We need a sole for the steel base plate of a bench bioreactor, 300 a year, to keep the plate from sliding on and scratching the bench.

Take the plate's centre as datum. Its sides run straight at x = ±146 mm from y = -65 to 65, then slant to (±90, ±112); arcs through (0, ±142) close front and back. The side corners are rounded 3 mm. It has a 214 mm opening in the middle. A loose rubber ring, 213.6 mm outside and 160 mm inside, stands in that opening and must be carried and held.

Four screws, in countersinks 13.6 mm across, sit at x = ±134, y = ±55 and must stay reachable. A glass bottom hangs 5 mm above the bench at the centre and may not be touched. The unit weighs 395 N full, on 31,000 mm² of plate, and is steamed at 121 °C.

Grip, heat and a flat glue face decide this part. EPDM sheet gives all three: it bears steam at 121 °C, and a laser cuts it to the plate's outline without a punch.

The sheet runs on across the plate's 214 mm opening. A frame-shaped mat would leave the bumper ring with nothing under it, since the ring only stands loosely in the opening. Here it is glued to the mat.

At 2 mm thick, the mat stays 3 mm below the glass at the centre. The pressure on it is small: 395 N / 31,000 mm² = 0.013 N/mm², so it hardly flattens.

Four 14 mm holes clear the 13.6 mm countersinks. The leg screws can then be tightened or changed without peeling the mat off.

The part in build123d (millimetres):

```python
"""Mat."""

from build123d import *

MAT_T = 2
BASE_CORNER, BASE_KINK, BASE_FRONT = (146, 65), (90, 112), 142
LEG_X = 134
LEG_Y = 55
LEGS = [(sx * LEG_X, sy * LEG_Y) for sx in (-1, 1) for sy in (-1, 1)]
CUT = Mode.SUBTRACT


def base_outline():
    with BuildSketch() as outline:
        with BuildLine():
            Polyline((BASE_KINK[0], -BASE_KINK[1]), (BASE_CORNER[0], -BASE_CORNER[1]), BASE_CORNER, BASE_KINK)
            mirror(about=Plane.YZ)
            for side in (-1, 1):
                ThreePointArc((-BASE_KINK[0], side * BASE_KINK[1]), (0, side * BASE_FRONT), (BASE_KINK[0], side * BASE_KINK[1]))
        make_face()
        fillet(outline.vertices().filter_by(lambda v: abs(v.X) > LEG_X), 3)
    return outline.sketch


with BuildPart() as mat:
    with BuildSketch():
        add(base_outline())
        with Locations(*LEGS):
            Circle(7, mode=CUT)  # the screws pass
    extrude(amount=MAT_T)

result = mat.part
```
